This part joins a gear motor to the driven wheel of a small tracked robot. Measure outward from the motor's face.

The motor has a 7 mm boss up to 2.5 mm and a 4 mm shaft up to 12 mm, with a flat over its last 8 mm that leaves 3.5 mm. Two screw heads, 5.7 mm across and 17 mm apart, stand up to 3.2 mm.

The wheel has a hexagon pocket, 13.2 mm across flats, from 6 to 11 mm. Bores of 8.9 mm follow at 11 to 15 mm and at 21.3 to 24.5 mm. Then comes a 1.5 mm web with a 5.3 mm hole. An M3 screw with a 7 mm washer closes the outside at 26 mm.

Torque is 0.2 N m in steady use and 0.5 N m at peak. A knock of 50 N can act on the wheel at 18 mm. The part must set the wheel's position along the shaft without measuring. Yearly need: 4,000.

The wheel's pocket suggests hexagon bar, so I start from 13 mm brass, which turns and taps cleanly, and leave 6.5 mm of the hexagon as the driver.

The shaft bore is blind. Its floor meets the shaft's end at 12 mm, and that sets the wheel in line. A 9 mm neck passes between the motor's screw heads and stops 0.5 mm short of the boss.

An M3 set screw bears on the shaft's flat. At 0.5 N m it must hold 250 N at the shaft's 2 mm radius, which needs a test. Once the wheel is on, the pocket's wall keeps the screw from falling out.

Beyond the hexagon, an 8.7 mm spigot supports the wheel in both bores. A 5 mm nose passes the web and ends 0.2 mm proud of it, so the washer tightens on the nose and not on the wheel. The nose's tapped hole leaves about 2.4 mm solid before the shaft bore.

The part in CadQuery (millimetres):

```python
"""Drive hub. z = 0 is the hexagon's face toward the motor, and the neck passes between the motor's screws; the set screw stands at +y."""

import math
import cadquery as cq

TRACK_W, TRACK_Y = 24, 76.5
HALF_W = TRACK_W / 2
RECESS_DEEP = 4
WHEEL_WEB = 1.5
HEX_AF, HEX_DEEP = 13, 5  # drive hub and its pocket
BUSH_BORE = 5
BUSH_D = 9
END_PLAY = 0.4
SHAFT_D = 4
SHAFT_L = 12
BRACKET_T = 1.5
BRACKET_Y = 60  # outer face
HUB_HEX_L = 6.5
HUB_SHOULDER = HUB_HEX_L + 2 * HALF_W - HEX_DEEP - RECESS_DEEP - WHEEL_WEB
HUB_L = HUB_SHOULDER + WHEEL_WEB + END_PLAY / 2
HUB_D, HUB_NECK, SET_SCREW_Z = BUSH_D - 0.3, (9, 1.5), 3.5
HUB_FLOOR_Z = BRACKET_Y - BRACKET_T + SHAFT_L - (TRACK_Y - HALF_W + HEX_DEEP - HUB_HEX_L)  # the shaft's end stops here, and sets the wheel in line
TIP_THREAD, TIP_TAP_L, TIP_DRILL, TIP_DRILL_L = 3, 9, 2.5, 11


def drilled_tip(z):
    """The tapped hole for a wheel screw, in a shaft's end at height z."""
    return (
        cq.Workplane("XZ")
        .polyline([
            (0, z),
            (TIP_THREAD / 2, z),
            (TIP_THREAD / 2, z - TIP_TAP_L),
            (TIP_DRILL / 2, z - TIP_TAP_L),
            (TIP_DRILL / 2, z - TIP_DRILL_L),
            (0, z - TIP_DRILL_L - 0.3 * TIP_DRILL),
        ])
        .close()
        .revolve(360, (0, 0, 0), (0, 1, 0))
    )


hub = cq.Workplane("XY").polygon(6, HEX_AF / math.cos(math.radians(30))).extrude(HUB_HEX_L)
for across, length, edge in ((HUB_D, HUB_SHOULDER, 0.5), (BUSH_BORE, HUB_L, 0.3)):  # spigot, and the nose that the washer is drawn against
    hub = hub.union(cq.Workplane("XY").circle(across / 2).extrude(length).faces(">Z").edges().chamfer(edge))
neck = cq.Workplane("XY").circle(HUB_NECK[0] / 2).extrude(-HUB_NECK[1]).faces("<Z").edges().chamfer(0.3)
hub = hub.union(neck)

# shaft hole with its lead-in
hub = (
    hub.faces("<Z").workplane().hole(SHAFT_D, HUB_FLOOR_Z + HUB_NECK[1])
    .faces("<Z").edges(cq.selectors.RadiusNthSelector(0)).chamfer(0.3)
)
hub = hub.cut(drilled_tip(HUB_L))

# set screw
hub = hub.cut(cq.Workplane("XZ").center(0, SET_SCREW_Z).circle(TIP_THREAD / 2).extrude(-HEX_AF))

result = hub
```
